Stiffen the joint between a robot's pedestal column and its floor plate. The column is a 280 mm square steel tube, 485 mm tall, with 20 mm corner radii; the plate is 540 mm square. One stiffener stands on each diagonal, against the crown of the column's corner, 190 mm from the centre, where the plate reaches to 373 mm. Anchor nuts sit 49 mm to either side of the diagonal and need a socket wrench. The joint sees up to 4 kN m of tilt when an axis hits its stop. With four to a pedestal, that makes 3,200 a year.

This is a flat plate welded along two edges, so it is laser-cut from 10 mm S235, the same weldable steel as its neighbours, and tumbled to break the edges for paint.

It runs 130 mm out along the floor plate, which leaves over 50 mm of plate beyond it for the weld's end. It goes 270 mm up the column, a little over half its height. If two opposite gussets took all the tilt, each would carry 4,000 / 0.51 = 7.8 kN, or 6 MPa over its 130 × 10 mm foot. At 10 mm thick it leaves about 44 mm to the middle of each anchor, enough for the socket.

The sloping edge ends in a 20 mm upright at the toe and a 25 mm flat at the top, so neither weld ends on a feather edge. The inner corner is square, so the column's own weld must be kept clear of it.

The part in CadQuery (millimetres):

```python
"""Gusset, drawn lying flat. The origin is its inner corner, at the foot of the column; x runs out along the floor plate and y up the column."""

import cadquery as cq

GUSSET, GUSSET_T = [(0, 0), (130, 0), (130, 20), (25, 270), (0, 270)], 10

result = cq.Workplane("XY").polyline(GUSSET).close().extrude(GUSSET_T)
```
